- Datum: frame centre, x right, y forward, mm. Every position below is mirrored left and right.
- Job: clamps four drone arms from below and forms the floor of the nose.
- M3 screws enter from underneath: centre posts (32.5, 36) and (30, -40); arms (30.5, 22.5) and (30, -22); nose posts, 6 across, (21.5, 126).
- Flight boards: M3 on 30.5 and 20 squares about (0, 2).
- Video transmitter: 30 × 30, M2 on a 20 square about (0, 78). It runs hot and needs air and cable ties.
- Loads: each arm brings a 3.2 N m root moment, shared with a plate above; the camera adds 1.7 N at y = 108.
- Lowest part of the aircraft, landing on damp grass. No carbon or glass dust allowed in the shop.
- 5,000 a year.

A flat part with many holes and no bends suits routing, and phenolic laminate makes no carbon or glass dust. At 2.5 mm thick, the nose strip is 36.6 mm wide, less a 12.6 mm vent. The camera stresses it to 6 × 1.7 × 56 / (24 × 2.5²) = 4 MPa, so crashes, not flight, will test the nose. The clamp at the arm roots is still to be tested.

The plate is widest over the arm roots, where it has to back the clamp, and stops just behind the rear centre posts. Forward of the roots it narrows to save mass, then splits into two fingers that reach the nose posts.

Four vents lie along the nose, two of them under the transmitter. Local lobes give the outer 2.5 mm tie holes enough edge. The M3 holes are 3.2 mm; all but the 20 mm square have a 0.3 mm lead-in underneath, the side the screws come from.

The model, in CadQuery:

```python
"""Bottom plate."""

import cadquery as cq

M3_CLEAR = 3.2
M2_CLEAR = 2.2
LEAD_IN = 0.3  # on the side of each screw hole that the screw comes from
BOTTOM_T = 2.5
NOSE_POST = (21.5, 126)
FRONT_POST = (32.5, 36)
REAR_POST = (30, -40)
FRONT_NUT, REAR_NUT = (30.5, 22.5), (30, -22)
STACK_Y = 2
STACK_PITCH = 30.5  # standard flight controller square, M3
MINI_STACK_PITCH = 20  # standard small flight controller square, M3
MINI_VIDEO_PITCH = 20  # standard small square in the nose bay, M2
MINI_VIDEO_Y = 78  # a 30 x 30 transmitter ends 2.5 short of the camera brackets at any height
CLAMP_FLANK = [(35, -44.8, 4.5), (35, -20, 14), (23.5, 0, 24), (35.5, 20, 14), (37.5, 41, 4.5)]
BOTTOM_OUTLINE = [(8, -19, 8), (25, -43.5, 5), *CLAMP_FLANK, (18.3, 42, 7), (18.3, 60, 6), (23, 66.5, 4), (18.3, 73, 6),  # right half, from the rear edge forward
                  (18.3, 94, 6), (23, 101, 4), (17.5, 108, 6), (18.3, 115, 8), (28, 125.5, 4.6), (20, 133, 4.6), (12, 118.5, 8)]
VENT_L, VENT_W, VENT_R = 12.6, 8.4, 2.5
NOSE_VENTS_Y = (52, 66, 83, 100)
NOSE_BAY_Y = 84.5
TIE_PITCH, TIE_D = 35.5, 2.5  # holes for ties in the lobes round the transmitter's bay
NOSE_TIE = (11, 96)
CENTRE_HOLE = 10
SIDES = (1, -1)


def both_sides(*places):
    return [(side * x, y) for x, y in places for side in SIDES]


def square(pitch, y):
    return both_sides((pitch / 2, y + pitch / 2), (pitch / 2, y - pitch / 2))


def flipped(corners):
    return [(-x, y, r) for x, y, r in reversed(corners)]


def whole(half):
    return half + flipped([corner for corner in half if corner[0]])


def rounded(corners):
    """A flat face through corners (x, y, radius)."""
    points = [corner[:2] for corner in corners]
    face = cq.Sketch().polygon([*points, points[0]])
    for x, y, radius in corners:
        if radius:
            face = face.reset().vertices(cq.selectors.NearestToPointSelector((x, y, 0))).fillet(radius)
    return face.reset()


CENTRE_POSTS = both_sides(FRONT_POST, REAR_POST)
NOSE_POSTS = both_sides(NOSE_POST)
ARM_NUTS = both_sides(FRONT_NUT, REAR_NUT)
STACK_SCREWS = square(STACK_PITCH, STACK_Y)
SCREW_HOLE = M3_CLEAR, M3_CLEAR + 2 * LEAD_IN, 90  # diameter, diameter of the lead-in, its angle
UNDERSIDE = cq.Plane(origin=(0, 0, 0), xDir=(-1, 0, 0), normal=(0, 0, -1))  # x runs backwards, y as on the plate


def lower_plate(half_outline, vents_y, video_holes, ties):
    """The plate: the outline, cooling slots, a bay for a video transmitter, the small stack's holes and the hole between them."""
    plate = cq.Workplane("XY").placeSketch(rounded(whole(half_outline))).extrude(BOTTOM_T)
    vents = (
        cq.Workplane("XY")
        .pushPoints([(0, y) for y in vents_y])
        .rect(VENT_L, VENT_W)
        .extrude(BOTTOM_T)
        .edges("|Z")
        .fillet(VENT_R)
    )
    plate = plate.cut(vents)
    for places, d in ((video_holes, M2_CLEAR), (ties, TIE_D), (square(MINI_STACK_PITCH, STACK_Y), M3_CLEAR), ([(0, STACK_Y)], CENTRE_HOLE)):
        holes = cq.Workplane("XY").pushPoints(places).circle(d / 2).extrude(BOTTOM_T)
        plate = plate.cut(holes)
    return plate


ties = square(TIE_PITCH, NOSE_BAY_Y) + both_sides(NOSE_TIE)
result = (
    lower_plate(BOTTOM_OUTLINE, NOSE_VENTS_Y, square(MINI_VIDEO_PITCH, MINI_VIDEO_Y), ties)
    .copyWorkplane(cq.Workplane(UNDERSIDE))
    .pushPoints(CENTRE_POSTS + NOSE_POSTS + ARM_NUTS + STACK_SCREWS)
    .cskHole(*SCREW_HOLE)
)
```
